Each end of a delivery robot has a plastic bumper shell that wraps round the nose and half of both sides. This part stiffens it from below and slides with it 5 mm inward. Datum is the robot's middle, y forward. Inside, the shell has straight sides at x ±248, a nose at y 269 bowed to a 620 mm radius, and 125 mm corners; it ends at y 8. Three fixed 8 mm pins guide the part at (0, 218) and (±210, 100). Between the shell's top and the washers under these pins, 4.8 mm of height is left for the part and its glue. Wheels need |x| below 232 free up to y 84. Casters sweep slots 131 mm wide and 158 mm long about (±144, 159.5), and 122 by 127 mm about (±160, 164.5). Sensors look down through 22 x 27 mm slots at (±52, 235.5). It takes 500 N on the nose, or 150 N inward at the end of a side arm. Hands reach its underside. We need 600 a year.

The wheels leave only a thin strip along each side, so stiffness has to come from the material. Steel 4 mm thick, laser-cut flat, fits under the shell.

The rib is 22 mm wide where it can be. Beside the wheels 15.5 mm remain: 150 N at the arm's end, 76 mm away, gives 72 MPa in the plane of the sheet. Round the casters the corners narrow to about 10 mm.

Pads widen the rib at the three pins. Their slots are 9.2 x 13 mm, which gives the 5 mm of travel and 0.6 mm of play each side, and their ends are the stops. A 500 N push on the nose ends there, on the pins.

Every lower edge is chamfered 0.5 mm at 45°, since hands reach them and laser cutting leaves them sharp, and zinc plating follows. Three 5.5 mm holes, whose own edges are countersunk first, hold the frame down for the chamfering and hang it up for plating.

CAD program (CadQuery, mm):

```python
"""Bumper frame. The origin is the robot's middle, but the nose points to -y here, where the brief has +y; the underside lies on z = 0."""

import cadquery as cq

base_half, base_nose, base_bow, base_round = 248, 272, 620, 125
bumper_gap = 8
bumper_travel = 5
rim_side = 7
rim_nose = 4
wheel_w = 45
track = 410
carrier_x = 144
front_caster_y = -158
caster_x = 160
caster_y = 162
caster_sweep = 122
front_sweep = 131
front_shift, front_room = 12, 3  # a front caster moves fore and aft as its carrier rocks, and has more room ahead for the pressed bumper
opening_size, opening_y, opening_waist = (track + wheel_w + 9, 104), -32, 190  # in the bumper, for well and wheels
side_hanger_at = (210, 100)
nose_hanger_y = 218
hangers = [(-side_hanger_at[0], -side_hanger_at[1]), (0, -nose_hanger_y), (side_hanger_at[0], -side_hanger_at[1])]
rib_t, rib_w = 4, 22  # the steel frame under a bumper
rib_holes = [(-232, -110), (0, -248), (232, -110)]
hanger_pin = 8
tongue_y = -134
cliff_x = 52
cliff_y = 233
cliff_window = 22
sides = (-1, 1)


def base_plan(inset):
    """Bowed front and back, straight sides and round corners."""
    plan = cq.Workplane("XY").rect(2 * (base_half - inset), 4 * base_nose).extrude(rib_t)
    for s in sides:
        bow = cq.Workplane("XY").center(0, s * (base_bow - base_nose)).circle(base_bow - inset).extrude(rib_t)
        plan = plan.intersect(bow)
    return plan.edges("|Z").fillet(base_round - inset)


def upright_slots(points, travel, width):
    return cq.Workplane("XY").pushPoints(points).slot2D(travel + width, width, 90).extrude(rib_t)


def bumper_opening():
    """What is routed out of the bumper's top: room for the chassis well, the wheels and the swing of a front or a rear caster. The frame gets the same cuts. The tongue with two prongs that they leave is the bumper's alone: the frame doesn't reach it."""
    well = cq.Workplane("XY").center(0, opening_y).rect(*opening_size).extrude(rib_t).edges("|Z").fillet(5)
    waist = cq.Workplane("XY").center(0, tongue_y / 2).rect(2 * opening_waist, -tongue_y).extrude(rib_t)
    rear = upright_slots([(s * caster_x, -caster_y - bumper_travel / 2) for s in sides], bumper_travel, caster_sweep)
    front = upright_slots(
        [(s * carrier_x, front_caster_y - front_room / 2) for s in sides], 2 * front_shift + front_room, front_sweep
    )
    return well.union(waist).union(rear).union(front)


def hanger_slots():
    return (
        cq.Workplane("XY")
        .pushPoints([(x, y - bumper_travel / 2) for x, y in hangers])
        .rect(hanger_pin + 1.2, hanger_pin + bumper_travel)
        .extrude(rib_t)
        .edges("|Z")
        .fillet(3)
    )


def cliff_windows():
    return upright_slots([(s * cliff_x, -cliff_y - bumper_travel / 2) for s in sides], bumper_travel, cliff_window)


def make_bumper_frame():
    """Bonded under the bumper's top, it carries the side arms and the corners, and leads their loads into the three hangers.."""
    outer, inner = [base_plan(inset).translate((0, rim_side - rim_nose, 0)) for inset in (0.5, 0.5 + rib_w)]
    x, y = side_hanger_at
    nose_pad = (
        cq.Workplane("XY")
        .center(0, -nose_hanger_y - rib_w)
        .rect(2 * rib_w, 80)
        .extrude(rib_t)
        .edges("|Z")
        .fillet(10)
    )
    side_pads = (
        cq.Workplane("XY").pushPoints([(s * x, -y - rib_w) for s in sides]).rect(60, 5 * rib_w).extrude(rib_t)
    )
    hollow = inner.cut(nose_pad).cut(side_pads)

    frame = outer.cut(hollow)
    for cut in (bumper_opening(), hanger_slots(), cliff_windows()):
        frame = frame.cut(cut)
    rear_half = (
        cq.Workplane("XY")
        .box(3 * base_half, 3 * base_nose, rib_t, centered=(True, False, False))
        .translate((0, -bumper_gap, 0))
    )
    frame = frame.cut(rear_half)
    # tooling holes: it is screwed down by them for chamfering, and hung up for plating
    frame = frame.cut(cq.Workplane("XY").pushPoints(rib_holes).circle(5.5 / 2).extrude(rib_t))
    return frame.faces("<Z").edges().chamfer(0.5)  # hands reach the lower edges


result = make_bumper_frame()
```
